A peristaltic pump's rotor has two sets of four rollers, held between three identical discs. This is one disc; the middle one carries rollers on both sides.

- Datum: the shaft's axis and the disc's mid-plane.
- Shaft: 8 mm, with a flat 0.5 mm deep and 5 mm long at the mid-plane. The disc must not turn or slide on it, and all three must stand at the same angle.
- Rollers: 5 mm thick, 34 mm long, four evenly spaced on a radius of 7.5 mm. Their 2 mm journals are 3 mm long and run in dry polymer bushes, 3.5 mm outside and 3 mm long.
- The discs stand 40.4 mm apart, centre to centre.
- Sprung tracks can come as near as 10.76 mm to the axis.
- Load: a roller presses each of its bushes toward the shaft with up to 29 N. In the middle disc two such loads meet at one place.
- Tube leaks: buffer, 70% ethanol.
- 900 a year.

Thickness follows from the middle disc, which takes a 3 mm bush from either side in one through hole: 6 mm. Made alike, the outer discs need no drawing of their own. At 40.4 mm spacing the faces stand 34.4 mm apart, which leaves the rollers 0.4 mm of end play.

The diameter is 20 mm, level with the outside of the rollers, so the disc never touches the track. That leaves only 0.76 mm of metal outside each bush. It is enough because the tubes push the rollers inward, onto the 1.76 mm between bush and shaft.

The bush holes are reamed to 3.48 mm for a light press. One M3 thread runs in from the rim, midway between two rollers, with 2 mm of metal to the bush hole on either side. Its screw bears on the shaft's flat, which holds the disc and sets its angle; a 6 mm screw ends just below the rim.

Disc and bore are turned from stainless bar in one go, so they run true. The four bush holes follow in a jig, which gives all discs the same pattern.

The model, in OpenSCAD:

```openscad
// Rotor disc.

$fn = 96;

PRESS = 0.02;
SHAFT_D = 8;
DISC_D = 20;
DISC_T = 6;
ROLLERS = 4;
ROLLER_R = 7.5;
ROLLER_BUSH_D = 3.5;
SCREW_D = 3;
eps = 0.01;

difference() {
    cylinder(d = DISC_D, h = DISC_T, center = true);

    // shaft bore
    cylinder(d = SHAFT_D, h = DISC_T + 2 * eps, center = true);

    // roller bushes
    for (k = [0 : ROLLERS - 1])
        rotate([0, 0, 45 + k * 360 / ROLLERS])
            translate([ROLLER_R, 0, 0])
                cylinder(d = ROLLER_BUSH_D - PRESS, h = DISC_T + 2 * eps, center = true);

    // radial hole from the rim into the bore
    rotate([-90, 0, 0])
        cylinder(d = SCREW_D, h = DISC_D / 2 + eps);
}
```
